The upper half of a desktop charger for a small drone battery. The battery stands in it head down and must not reach the contacts if it is turned round.

Heights are from the table, x and y from the middle. The lower half is 37 x 70 with 4.5 corners, and its rim is at 8.2. The battery's head measures 10.2 x 53.4 at its end and widens by 0.6 degrees a side. Its two corners at -x are cut by about 2.8. In the middle of its end stands the stub of its sprue, 2.2 across.

The circuit board's top is at 3.8, with 2.0 holes at (±12.5, ±28). It carries a 6 x 3 contact block at y = -22.5, whose top is at 10.2 and whose blades reach 14.0. Two 3 mm lamps at (±12.4, -13) end at 18.8. A power jack 5 high, its top at 8.8, lies between y = 23 and 34. The board must be held down firmly, as each battery is pushed on to the blades. Columns of the lower half carry it at 2.8 under its four holes, and 1.7 x 6 tapping screws come up through them, with their heads at 1.8.

Enclosure rule: UL 94 V-0. We need 100,000 a year.

The jack and the blades fix the pocket. Its floor is 1.3 mm thick and has to pass over the jack at 8.8, so I put its upper face at 10.4, 0.2 above the contact block. With the top of the dock at 19, the pocket is 8.6 mm deep. The blades fill only the lowest 3.6, so the battery is guided for 5 mm before it meets them. The floor clears the jack by 0.3. Level with the contact block it would clear it by only 0.1, which solder and moulding tolerances can use up, and the jack would then keep the board off its bosses. The pocket copies the cut corners with 0.25 mm of play, and a battery turned round is stopped at the mouth. A small chamfer there helps the right one in. A 3.2 hole through the floor at (0, 0) makes room for the stub in the middle of the battery's end. On a closed floor the battery would stand on it and rock, held off the floor by the stub's full height.

ABS of a grade that holds V-0 at 1.3 mm, injection moulded with walls of that thickness, meets the enclosure rule. The sides lean in by 1.5 degrees and the pocket opens upwards, so no slides are needed.

Four bosses of 3.6 mm come down from the roof to the board's top face. Tapping screws from below pull the board hard against them. Two of the four are within 14 mm of the blades, and hold the board down there when a battery is pulled off. The push of a battery going on is borne by the columns under the board. Pilot holes 5 deep would do for the screws, but above them the bosses would be solid and 3.9 thick at the roof, three times its 1.3, and would leave sink marks in the top. The holes therefore run on to the roof's underside, 13.9 deep. The bosses' walls are 1.3 there, as thick as the roof, and a matt texture on the top hides the faint rings that they can still leave. Ejector sleeves push the bosses off their long core pins. The lamps show through 3.3 mm holes with a countersink, and end just under the surface.

CAD program (FreeCAD, mm):

```python
"""Dock top."""

import math
import FreeCAD as App
import Part
from FreeCAD import Vector

DRAFT = 1.5
CORE_DRAFT = 0.6  # bosses, ribs and pockets
FIT = 0.15
PILOT_D = 1.3
CLEAR_D = 2.0
BOSS_D = 3.6
BOARD_T = 1.0
PACK_W = 10.8
PACK_L = 54
PACK_Z = 6.5
PACK_H = 29.7
KEY_CORNER = 2.8
PLAIN_CORNER = 0.3
PACK_GATE_HOLE_D = 3.2  # clears the stub of the battery's sprue
CONTACT_Y = -22.5
HEADER = (6, 3)
DOCK_W, DOCK_L, DOCK_H, DOCK_SEAM, DOCK_CORNER, DOCK_BEVEL, DOCK_WALL = 37, 70, 19, 8.4, 4.5, 2, 1.3
POCKET_DEPTH, POCKET_PLAY, POCKET_LEAD = 8.6, 0.25, 0.3
DOCK_SCREWS = (25, 56)
DOCK_BOARD_Z = 2.8
LAMP_AT, LAMP_D = (12.4, -13), 3
PACK_TOP = PACK_Z + PACK_H
DOCK_BOARD_TOP = DOCK_BOARD_Z + BOARD_T


def slant(length, degrees):
    return length * math.tan(math.radians(degrees))


def polygon(points):
    return Part.Face(Part.makePolygon(points + points[:1]))


def turned(*points, angle=360):
    """A solid of revolution about z, from the corners (radius, z) of its section."""
    section = polygon([Vector(r, 0, z) for r, z in points])
    return section.revolve(Vector(0, 0, 0), Vector(0, 0, 1), angle)


def pilot_hole(depth):
    """For a tapping screw, with a lead-in; it runs down from z = 0."""
    return turned((0, 0), (CLEAR_D / 2 - 0.1, 0), (PILOT_D / 2, -0.3), (PILOT_D / 2, -depth), (0, -depth))


def pack_section(grow, z, shift=0.0):
    """The battery's outline, grown all round, at its height z in the drone, where its widest end is at PACK_Z; shift moves it from there. Two corners are cut and two square, so that it is refused at the mouth if it is turned round."""
    x, y = (size / 2 + grow - slant(z - PACK_Z, CORE_DRAFT) for size in (PACK_W, PACK_L))
    key, plain = (max(corner + 0.59 * grow, PLAIN_CORNER) for corner in (KEY_CORNER, PLAIN_CORNER))
    corners = [(x, y - key), (x - key, y), (plain - x, y), (-x, y - plain), (-x, plain - y), (plain - x, -y), (x - key, -y), (x, key - y)]
    return Part.makePolygon([Vector(px, py, z + shift) for px, py in corners + corners[:1]])


def pack_prism(grow, z0, z1, shift=0.0):
    return Part.makeLoft([pack_section(grow, z, shift) for z in (z0, z1)], True, True)


def dock_block(inset, z, taper):
    """One half's body from the seam to z, or with an inset the room in it."""
    x, y = DOCK_W / 2 - DOCK_CORNER, DOCK_L / 2 - DOCK_CORNER  # centre of the corner's rounding
    radius = DOCK_CORNER - inset
    bevel = DOCK_BEVEL - 0.6 * inset
    end = radius - slant(z - DOCK_SEAM, taper)
    angle = math.radians(taper)
    side = [(radius, DOCK_SEAM), (end + bevel * math.sin(angle), z - bevel * math.cos(angle)), (end - bevel, z)]

    across = polygon([Vector(x + r, -y, h) for r, h in side] + [Vector(-x - r, -y, h) for r, h in reversed(side)])
    along = polygon([Vector(-x, y + r, h) for r, h in side] + [Vector(-x, -y - r, h) for r, h in reversed(side)])
    corner = turned((0, DOCK_SEAM), *side, (0, z), angle=90)
    parts = [along.extrude(Vector(2 * x, 0, 0))]
    for cx, cy, turn in ((x, y, 0), (-x, y, 90), (-x, -y, 180), (x, -y, 270)):
        parts.append(corner.rotated(Vector(0, 0, 0), Vector(0, 0, 1), turn).translated(Vector(cx, cy, 0)))
    return across.extrude(Vector(0, 2 * y, 0)).multiFuse(parts).removeSplitter()


def dock_pocket(grow, floor):
    """The cartridge stands in it on its head."""
    head = PACK_TOP + DOCK_H - POCKET_DEPTH
    prism = pack_prism(POCKET_PLAY + grow, head - DOCK_H, head - floor, -head)
    return prism.rotated(Vector(0, 0, 0), Vector(0, 1, 0), 180)


floor = DOCK_H - POCKET_DEPTH
top = dock_block(0, DOCK_H, DRAFT)
top = top.cut(dock_block(DOCK_WALL, DOCK_H - DOCK_WALL, DRAFT))
top = top.fuse(dock_pocket(DOCK_WALL, floor - DOCK_WALL)).removeSplitter()
top = top.cut(dock_pocket(0, floor)).removeSplitter()

# lead-in round the pocket's mouth
mouth = [e for e in top.Edges if all(v.Z > DOCK_H - 0.001 and abs(v.X) < PACK_W for v in e.Vertexes)]
top = top.makeChamfer(POCKET_LEAD, mouth)

screws = [Vector(sx * DOCK_SCREWS[0] / 2, sy * DOCK_SCREWS[1] / 2, DOCK_BOARD_TOP) for sx in (-1, 1) for sy in (-1, 1)]

# screw bosses, which clamp the board
boss_h = DOCK_H - DOCK_WALL / 2 - DOCK_BOARD_TOP
bosses = [Part.makeCone(BOSS_D / 2, BOSS_D / 2 + slant(boss_h, CORE_DRAFT), boss_h, p) for p in screws]
top = top.multiFuse(bosses).removeSplitter()

# up to the roof, against sink marks
pilot = pilot_hole(DOCK_H - DOCK_WALL - DOCK_BOARD_TOP).rotated(Vector(0, 0, 0), Vector(1, 0, 0), 180)
for p in screws:
    top = top.cut(pilot.translated(p))

# countersunk lamp holes
sink = LAMP_D / 2 + 0.6
for x in (-LAMP_AT[0], LAMP_AT[0]):
    top = top.cut(Part.makeCylinder(LAMP_D / 2 + FIT, 2 * DOCK_WALL, Vector(x, LAMP_AT[1], DOCK_H - 2 * DOCK_WALL)))
    top = top.cut(Part.makeCone(0, sink, sink, Vector(x, LAMP_AT[1], DOCK_H - sink)))

# openings in the pocket's floor, for the header and the sprue
header_w, header_l = HEADER[0] + 0.4, HEADER[1] + 0.4
low = floor - 1.5 * DOCK_WALL
top = top.cut(Part.makeBox(header_w, header_l, 3 * DOCK_WALL, Vector(-header_w / 2, CONTACT_Y - header_l / 2, low)))
top = top.cut(Part.makeCylinder(PACK_GATE_HOLE_D / 2, 3 * DOCK_WALL, Vector(0, 0, low)))

result = top.removeSplitter()
Part.show(result)
```
